- Hinges a jaw of a hand seamer to its handle. Two are used per tool, and both are the same piece.
- Datum: outer face of the handle on the latch side.
- The handle is a channel 10.4 mm wide outside and 7.4 mm inside, with 4.5 mm holes in both walls. The jaw's tang between them is 7 mm thick, also with a 4.5 mm hole, and must turn freely.
- Outside the datum face, one pin carries a 1 mm flat washer, a 1.5 mm latch plate with a 5.4 mm hole, and a wave washer that works at 0.8 mm. The washers' bores are 5.3 mm.
- The other pin is caught by the latch's hook, 1 to 2.5 mm above that face.
- Load: 1.33 kN across the pin from the tang; about 0.6 kN from the hook if the stored tool is pulled open.
- Permanent joint, fitted from the latch side. 60,000 a year.

One shape can do both jobs if every pin has a post on the latch side. The post is 5.2 mm in diameter and 3.3 mm long, the exact sum of washer, latch and wave washer. On the other pin it stands bare for the hook. A 7 mm head keeps the stack on, and the hook behind it.

The shank is 4.4 mm. In double shear it sees 1,330 / (2 x 15.2) = 44 MPa, so size is no problem.

Riveting must not squeeze the channel walls onto the tang. The shank is therefore as long as the channel is wide, 10.4 mm, and steps down to a 3.6 mm tenon. The tenon is upset to 5.6 mm against the end of the shank, which takes the blow. On the other side the post's shoulder seats on the wall.

The pin is cold headed from 42CrMo4 and nickel plated before it is fitted.

The model, in CadQuery:

```python
"""Tail pin."""

import cadquery as cq

PIN_HOLE = 4.5
PLAY = 0.1
CHANNEL_W = 10.4
LATCH_T = 1.5
POST_D = 5.2
LATCH_WASHER = (5.3, 10, 1)
WAVE_H = 0.8
HEAD_D, HEAD_H, HEAD_R, UPSET_D, UPSET_H = 7, 1.6, 0.8, 5.6, 2.2
POST_L = LATCH_WASHER[2] + LATCH_T + WAVE_H


def rivet(grip, post):
    """A rivet as set: head, shoulder (post long, from z = 0 up), shank (grip long) and upset tenon."""
    head = (
        cq.Workplane("XY", origin=(0, 0, post))
        .circle(HEAD_D / 2)
        .extrude(HEAD_H)
        .faces(">Z").edges().fillet(HEAD_R)
        .faces("<Z").edges().fillet(HEAD_R / 4)
    )
    shoulder = cq.Workplane("XY").circle(POST_D / 2).extrude(post)
    shank = cq.Workplane("XY").circle((PIN_HOLE - PLAY) / 2).extrude(-grip)
    upset = (
        cq.Workplane("XY", origin=(0, 0, -grip - UPSET_H))
        .circle(UPSET_D / 2)
        .extrude(UPSET_H)
        .faces(">Z").edges().fillet(HEAD_R / 4)
        .faces("<Z").edges().fillet(HEAD_R)
    )
    return head.union(shoulder).union(shank).union(upset)


result = rivet(CHANNEL_W, POST_L)
```
